This housing keeps water and fingers off a spraying drone's 52 V power bars, 300 a year. In mm from the deck and the housing's front face (x from its middle, y aft, z up), M4 deck threads lie at (±90.5, 10) and (0, 92.5); tabs 26 × 3 enter the front at x 21, z 19 to 22, and x −21, z 12 to 15; and a gasketed lid, 172 × 88, closes it at z 28 with screws at x 0 and ±80.5, y 4 and 84. The positive bar, 124 × 28, lies at y 35 with its underside at z 16 and fixing holes at (42, 43) and (−42, 27), the negative at y 65, z 9, with holes at (42, 73) and (−42, 57), and leads leave each side through a 4 mm rubber gland, y 21 to 79, from z 8 up. From each bar a stem 26 wide runs forward beneath its tab to y 5, the negative's passing under the positive bar. A foam seal, 84 wide and pressed from 2 to 1.5 thick between the battery socket and the front face, closes round the tabs.

The box needs openings on three sides, slots for the glands and seats at two heights. All but the two tab windows are open at the top and would leave a mould freely; the windows need a slide, too dear for 300 a year, so it is sintered in PA12, which also insulates. Plain PA12 burns on once lit, though, and a loose joint on bars that carry 190 A in hover can light it. So the powder is a flame-retardant PA12, rated UL 94 V-0 at the floor's 2.5 mm; only the 2.8 mm spots under the negative bar's screws are thinner, and the deck backs them.

Outside it is 172 × 88 × 28 mm with a 2.5 mm floor. The sides are 9 mm thick, because each holds a 4 mm gland in a groove open at the top: the gland is threaded on the leads first and then slid down. Front and back are 4 mm, with round posts for the lid's screws.

Pillars 11 × 26 mm carry the bars, 16 and 9 mm above the deck. Their screws are live, so the 2.8 mm holes are blind, 7.5 mm deep, and leave 1.5 mm of nylon under the lower pair. The tab windows are 27 × 4 mm, 1 mm wider and 1 mm higher than the tabs. Three ears outside the sealed room take the deck screws.

CAD program (build123d, mm):

```python
"""Bus block. A box that carries the plus bar over the stem of the minus bar; the leads leave through a rubber gland in each side.
Sintered in flame-retardant PA12, rated UL 94 V-0 at 2.5 mm, since plain PA12 burns on once lit.
The origin is the aircraft's: the deck is at z = 536 and the box's front face at y = 273."""

from collections import namedtuple
from build123d import *

Z = Vector(0, 0, 1)
SIDES = (1, -1)
PITCH = {3: 0.5, 4: 0.7, 5: 0.8, 6: 1, 8: 1.25, 16: 2}  # ISO metric coarse
CLEAR = {3: 3.4, 4: 4.5, 5: 5.5, 6: 6.6, 8: 9}  # ISO 273 medium
LEAD_IN = 0.5  # chamfer at the mouth of a fit
ARM_Z = 502  # middle of the 60 mm high frame under the deck
BOX_H = 60
FRAME_TOP = ARM_Z + BOX_H / 2
DECK_T = 4
DECK_TOP = FRAME_TOP + DECK_T
TAB_X = 21
TAB_W = 26
TAB_T = 3
BUS_T = 3
BUS_W = 28
BUS_SCREW = (42, 8)
BUS = {"plus": (1, 308, 552), "minus": (-1, 338, 545)}  # side of its stem, y, underside
BOX_X, BOX_Y, BOX_TOP, BOX_FLOOR, BOX_SIDE, BOX_END = 86, (273, 361), 564, 2.5, 9, 4  # the sealed box round the bus bars
GLAND_Y = (294, 352)
GLAND_FOOT = 544
GLAND_T = 4
LID_SCREWS = [(x, y) for x in (80.5, 0, -80.5) for y in (BOX_Y[0] + 4, BOX_Y[1] - 4)]
BLOCK_SCREWS = [(90.5, 283), (-90.5, 283), (0, 365.5)]
Bore = namedtuple("Bore", "at along d depth kind blind", defaults=("drill", False))  # kind: drill, ream, tap, flat, sunk, or mouth for a lead-in alone


def tap_drill(d):
    return round(d - PITCH[d], 1)


def drilled_depth(b):
    """A blind thread is drilled three pitches deeper."""
    return b.depth + 3 * PITCH[b.d] if b.kind == "tap" and b.blind else b.depth


def drill(bores):
    """Cuts holes into the part that is being built; blind ones end in the drill's point, unless they are flat."""
    tools = []
    for b in bores:
        r, deep = (tap_drill(b.d) if b.kind == "tap" else b.d) / 2, drilled_depth(b)
        start = [(r + LEAD_IN, 0)] + [(r, LEAD_IN)] * (b.depth > LEAD_IN) if b.kind in ("ream", "sunk", "mouth") else [(b.d / 2, 0)]
        end = [(r, b.depth)] * (deep > b.depth) + [(r, deep)] * (deep > b.depth) + [(0, deep + 0.6 * r * (b.blind and b.kind != "flat"))]
        section = Face(Wire.make_polygon([(x, 0, z) for x, z in [(0, 0), *start, (b.d / 2, b.depth), *end]]))
        tools.append(Plane(b.at, z_dir=b.along).location * Solid.revolve(section, 360, Axis.Z))
    if tools:
        add(tools, mode=Mode.SUBTRACT)


def block(xs, ys, zs, mode=Mode.ADD):
    with Locations((min(xs), min(ys), min(zs))):
        Box(abs(xs[1] - xs[0]), abs(ys[1] - ys[0]), abs(zs[1] - zs[0]), align=Align.MIN, mode=mode)


def rod(at, along, d, length, mode=Mode.ADD):
    add(Solid.make_cylinder(d / 2, length, Plane(at, z_dir=along)), mode=mode)


def across(size):
    return -size / 2, size / 2


def bus_screws(pole):
    return [(s * BUS_SCREW[0], BUS[pole][1] + s * BUS_SCREW[1]) for s in SIDES]


def box_plan():
    with BuildSketch() as plan:
        with Locations((0, sum(BOX_Y) / 2)):
            RectangleRounded(2 * BOX_X, BOX_Y[1] - BOX_Y[0], 4)
    return plan.sketch


def box_room():
    with BuildSketch() as room:
        with Locations((0, sum(BOX_Y) / 2)):
            Rectangle(2 * (BOX_X - BOX_SIDE), BOX_Y[1] - BOX_Y[0] - 2 * BOX_END)
        with Locations(*LID_SCREWS):
            Circle(4, mode=Mode.SUBTRACT)
    return room.sketch


def tab_windows():
    """Where the socket's tabs enter the box: x and z of each window's middle."""
    return [(side * TAB_X, z + BUS_T + TAB_T / 2) for side, _, z in BUS.values()]


with BuildPart() as box:
    extrude(Pos(0, 0, DECK_TOP) * box_plan(), BOX_TOP - DECK_TOP, Z)
    extrude(Pos(0, 0, DECK_TOP + BOX_FLOOR) * box_room(), BOX_TOP - DECK_TOP, Z, mode=Mode.SUBTRACT)
    for pole, (_, y, z) in BUS.items():
        for x, screw_y in bus_screws(pole):
            block([x + v for v in across(11)], [y + v for v in across(BUS_W - 2)], (DECK_TOP, z))
            rod((x, screw_y, z), -Z, 2.8, 7.5, Mode.SUBTRACT)  # blind: the screws are live
    for s in SIDES:
        block([s * (BOX_X - BOX_SIDE / 2) + v for v in across(GLAND_T)], GLAND_Y, (GLAND_FOOT, BOX_TOP), Mode.SUBTRACT)
        block((s * (BOX_X - BOX_SIDE), s * BOX_X), (GLAND_Y[0] + 2, GLAND_Y[1] - 2), (GLAND_FOOT + 2, BOX_TOP), Mode.SUBTRACT)
    for x, z in tab_windows():
        block([x + v for v in across(TAB_W + 1)], (BOX_Y[0], BOX_Y[0] + BOX_END), [z + v for v in across(TAB_T + 1)], Mode.SUBTRACT)
    for x, y in BLOCK_SCREWS:
        rod((x, y, DECK_TOP), Z, 15, BOX_FLOOR)
    drill([*(Bore((x, y, DECK_TOP), Z, CLEAR[4], BOX_FLOOR) for x, y in BLOCK_SCREWS), *(Bore((x, y, BOX_TOP), -Z, 2.3, 8, "flat", True) for x, y in LID_SCREWS)])

result = box.part
```
